- Fixed upright axle for the turning grip and palm knob of a winch handle.
- Datum: the underside of the aluminium arm's boss, z = 0.
- Arm: a 14.00 mm hole from the top face at z 20.8 down to z 3.8, then a 10.5 mm hole that flares at 45° to 12.5 mm at z 0.
- Four rows of 4.76 mm balls roll directly on the shaft, on an 18.8 mm pitch circle, with centres at z 22.7, 114.2, 127.6 and 155.4.
- A washer with a 5.3 mm hole is clamped on the end at z 158, which sets the bearings' end play. The M5 × 12 screw passes 2.2 mm of washers.
- Sideways, both directions: 350 N at z 72 and 250 N at z 149 together, without permanent bending.
- Upward pulls must not draw it out.
- Salt water; 8,000 a year.

Bending peaks at the arm's face: 350 N × 51 mm + 250 N × 128 mm = 50 N m. On 14.03 mm that is 184 MPa, against 350 MPa for cold-drawn stainless 316. A 10 mm shaft would reach about 510 MPa.

One ground diameter serves the ball tracks and the press fit. It runs 17 mm into the arm, so the step to the stub lies deep in the boss, away from the peak. A 1 mm lead-in starts the 0.03 mm press.

The 10 mm stub has a hollow end, 7 mm across, so that its rim can be rolled out into the flare. It is drawn already riveted. Shoulder and rivet hold the shaft both ways.

The top is tapped M5, 14 mm deep, for a screw that enters 9.8 mm. The washer lies on the shaft's end, so its length sets the play.

The part in CadQuery (millimetres):

```python
"""Grip shaft. One diameter through the arm's face; the shoulder lies deep in the boss, where nothing bends it.
Its origin is in the hollow stub, which is riveted out."""

import math
import cadquery as cq


def tan(degrees):
    return math.tan(math.radians(degrees))


boss_z = 34
boss_top = 54
seat_h = 0.8
boss_seat = boss_top + seat_h
lead_in = 0.3
foot_d, foot_fit, foot_l, foot_lead = 14, 0.03, 17, 1
shaft_d, shaft_top, shaft_chamfer = foot_d + foot_fit, 192, 0.4
stub_d = 10
flare_d = 12.5
cup_d = 7
cup_depth = 2.5
screw_d = 5
tap_drill_d, tap_drill_depth, thread_depth = 4.2, 18, 14

r, stub_r, stub_l, length = shaft_d / 2, stub_d / 2, boss_seat - foot_l - boss_z, shaft_top - boss_z
shaft = (
    cq.Workplane("XZ")
    .polyline([
        (0, cup_depth + cup_d / 2 * tan(20)), (cup_d / 2, cup_depth), (cup_d / 2, 0), (flare_d / 2, 0), (stub_r, flare_d / 2 - stub_r),
        (stub_r, stub_l), (r - lead_in, stub_l), (r, stub_l + foot_lead), (r, length), (0, length),
    ])
    .close()
    .revolve(360, (0, 0, 0), (0, 1, 0))
    .faces(">Z").edges().chamfer(shaft_chamfer)
    .faces(">Z").workplane().hole(screw_d, thread_depth)
    .faces(">Z").workplane().hole(tap_drill_d, tap_drill_depth)
)

result = shaft
```
